- Turns the hollow tool shaft of a picking robot, 2.5 times slower than its pinion.
- Datum: the point where both gears' axes cross; heights in mm up the tool shaft's axis.
- Pinion: 12 straight teeth, module 2 at the large end, 20 degrees, profile shift +0.25. Its axis leans 30 degrees to the tool shaft's, and its teeth lie 74 to 81 from the datum along that axis.
- Shaft: 25 mm, with a 4 x 4 x 10 key sunk 2.2.
- Spacers, 29 mm across, clamp the gear between heights 68.7 and 79.7.
- Housing bore round the gear: 66 mm.
- Torque 8.5 N m continuous, 15 N m peak, reversing; 583 rpm. Grease.
- Backlash about 0.03 mm.
- 300 a year.

A ratio of 2.5 to a 12-tooth pinion means 30 teeth, with the opposite profile shift of -0.25. With the axes at 30 degrees, the gear's pitch cone comes to 21.6 degrees.

The teeth fill heights 68.7 to 75.7. At the large end they measure about 62 mm across, leaving nearly 2 mm all round in the housing. At 15 N m the tooth force is 15 / 0.0285 = 530 N, and the roots see roughly 105 MPa. Reversing, sliding contact decides the material: 16MnCr5, case-hardened.

At 300 a year a bevel generator would stand idle, so the teeth are milled with a ball-ended cutter, which suits their full round roots. After hardening, gear and pinion are lapped as a pair.

A 40 mm hub, 4 mm high, lengthens the 25 mm bore to 11 mm and meets the upper spacer. The keyway runs right through.

The part in build123d (millimetres):

```python
"""Bevel gear. Z runs up the tool shaft's axis; the datum, where both gears' axes cross, lies at z = BEVEL_APEX, which is -124.7."""

from math import acos, atan, cos, degrees, pi, radians, sin, tan
from typing import NamedTuple
from build123d import *

LEAD_IN = 0.5


class Ring(NamedTuple):
    """A bearing, seal or spacer."""
    bore: float
    outside: float
    width: float


class Key(NamedTuple):
    """A DIN 6885 A key on the +X side of a shaft, from z on."""
    shaft: float
    width: float
    height: float
    length: float
    sunk: float
    z: float

    @property
    def roof(self):
        return self.shaft / 2 - self.sunk + self.height + 0.2


def polar(radius, angle, centre=(0, 0)):
    return centre[0] + radius * cos(radians(angle)), centre[1] + radius * sin(radians(angle))


PLATFORM_RADIUS = 72
WRIST_BEARING = Ring(25, 37, 7)
PINION_LEAN, BEVEL_MODULE, PINION_TEETH, BEVEL_TEETH, BEVEL_SHIFT, BEVEL_ADDENDUM = 30, 2, 12, 30, 0.25, 0.85
BEVEL_BACKLASH = 0.015  # off each gear; the teeth are milled instead of generated, and lapped as a pair after hardening
PINION_CONE = atan(sin(radians(PINION_LEAN)) / (BEVEL_TEETH / PINION_TEETH + cos(radians(PINION_LEAN))))
CONE_DISTANCE = BEVEL_MODULE * PINION_TEETH / 2 / sin(PINION_CONE)
BEVEL_APEX = -PLATFORM_RADIUS / tan(radians(PINION_LEAN))
BEVEL_Z = (-49, -56)
BEVEL_HUB_D = 40
BEVEL_HUB_TOP = -45
BEVEL_KEY = Key(WRIST_BEARING.bore, 4, 4, 10, 2.2, BEVEL_Z[1] + 0.5)


def level(z):
    return Plane.XY.offset(z)


def disc(d, plane=Plane.XY, centres=((0, 0),)):
    with BuildSketch(plane) as sketch:
        with Locations(*centres):
            Circle(d / 2)
    return sketch.sketch


def half_section(points, rounds=()):
    """A sketch to revolve about Z through points (diameter, z); rounds: (index of the point, radius)."""
    with BuildSketch(Plane.XZ) as sketch:
        with BuildLine():
            Polyline([(d / 2, z) for d, z in points], close=True)
        make_face()
        for index, radius in rounds:
            fillet(sketch.vertices().sort_by_distance((points[index][0] / 2, points[index][1], 0))[0], radius)
    return sketch.sketch


def sink(start, rows, centre=(0, 0), plane=Plane.XY, edge=LEAD_IN):
    """Cuts a stepped bore with a lead-in from z = start; each (diameter, z) runs to that z."""
    way = 1 if rows[0][1] > start else -1
    wall = [(d, z) for (d, end), begin in zip(rows, [start + way * edge] + [z for _, z in rows]) for z in (begin, end)]
    mouth = [(rows[0][0] + 2 * edge, start)] if edge else []
    place = plane.location * Pos(*centre)
    revolve(place * half_section([(0, start), *mouth, *wall, (0, rows[-1][1])]), Axis(place.position, plane.z_dir), mode=Mode.SUBTRACT)


def keyway(key, start, end):
    with Locations((0, 0, start)):
        Box(key.roof, key.width, end - start, align=(Align.MIN, Align.CENTER, Align.MIN), mode=Mode.SUBTRACT)


def bevel_angles(teeth):
    """Pitch and tip cone of the pinion or its gear, and the profile shift."""
    cone, shift = (PINION_CONE, BEVEL_SHIFT) if teeth == PINION_TEETH else (radians(PINION_LEAN) - PINION_CONE, -BEVEL_SHIFT)
    return cone, cone + (BEVEL_ADDENDUM + shift) * BEVEL_MODULE / CONE_DISTANCE, shift


def bevel_teeth(teeth, apex, z):
    """The section at z through straight bevel teeth: spherical involutes with a full round root, a tooth on +X."""
    cone, tip, shift = bevel_angles(teeth)
    base_sine = sin(cone) * cos(radians(20))
    base = pi / 2 - acos(base_sine)

    def unrolled(angle):
        roll = acos(min(1, cos(angle) / cos(base)))
        return roll / base_sine - atan(tan(roll) / base_sine)

    low = max(base + 0.0002, cone - 0.95 * BEVEL_MODULE / CONE_DISTANCE)
    angles = [low + (tip - low) * (k / 5) ** 1.5 for k in range(6)]
    thick = (pi / 2 + 2 * shift * tan(radians(20)) - BEVEL_BACKLASH / BEVEL_MODULE) / teeth
    flank = [(abs(apex - z) * tan(a), degrees(thick + unrolled(cone) - unrolled(a))) for a in angles]
    root = flank[0][0] * (1 - 0.95 * radians(180 / teeth - flank[0][1]))
    with BuildSketch(level(z)) as sketch:
        edges = []
        for middle in (360 * k / teeth for k in range(teeth)):
            edges.append(Edge.make_spline([Vector(polar(r, middle - a)) for r, a in flank]))
            edges.append(Edge.make_three_point_arc(*[polar(flank[-1][0], middle + k * flank[-1][1]) for k in (-1, 0, 1)]))
            edges.append(Edge.make_spline([Vector(polar(r, middle + a)) for r, a in flank[::-1]]))
            edges.append(Edge.make_three_point_arc(polar(flank[0][0], middle + flank[0][1]), polar(root, middle + 180 / teeth), polar(flank[0][0], middle + 360 / teeth - flank[0][1])))
        make_face(edges)
    return sketch.sketch


with BuildPart() as gear:
    loft([bevel_teeth(BEVEL_TEETH, BEVEL_APEX, z) for z in BEVEL_Z], ruled=True)
    extrude(disc(BEVEL_HUB_D, level(BEVEL_Z[0])), BEVEL_HUB_TOP - BEVEL_Z[0])
    sink(BEVEL_Z[1], [(WRIST_BEARING.bore, BEVEL_HUB_TOP)])
    keyway(BEVEL_KEY, BEVEL_Z[1], BEVEL_HUB_TOP)

result = gear.part
```
